At the end of a telescopic slide's stroke, a ball nut runs against a rubber buffer on a hollow screw. This part keeps the buffer from being pushed off.

- The hollow screw is 25 across, with an M6 thread 13 deep in its end.
- The buffer is a sleeve 33 outside, 24.6 inside and 7 long. Its end is flush with the screw's end.
- Everything travels inside a tube of 34.9 bore.
- Only if a limit switch fails does the nut reach the buffer. It then presses outward with about 4,600 N at the drive's rated torque, and 7,900 N at stall.
- Greased and indoors. 20 a year.

A flat disc held by one M6 cap screw is enough. It is laser-cut from 4.76 mm mild steel.

Its diameter is 33, the same as the buffer's, so the rubber is backed to its edge and the disc still clears the tube by nearly 1 mm all round. The central hole is 6.6.

The buffer pushes at a mean radius of 14.4 while the screw's head holds at 5, so the disc is bent like a dish. Hoop stress at the hole is 6F x 9.4 / (2π x 4.76² x 3.3 x ln 5). That is about 340 MPa at 4,600 N, above the steel's 235, so the disc takes a set.

It gives way fully only at 2π x 235 x 4.76² / 4 x 13.2 / 9.4, about 11,700 N, so it still holds the buffer at stall. I accept the set because the nut gets here only when a switch has failed: the disc is then checked, and replaced if it has dished.

CAD program (CadQuery, mm):

```python
"""Stop disc. Backs the buffer at the hollow screw's free end"""

import cadquery as cq

CLEARANCE = {2.5: 2.9, 3: 3.4, 4: 4.5, 5: 5.5, 6: 6.6, 8: 9}
T3_16 = 4.76
TOP_BUFFER_D = 33

result = (
    cq.Workplane("XY")
    .circle(TOP_BUFFER_D / 2)
    .circle(CLEARANCE[6] / 2)
    .extrude(T3_16)
)
```
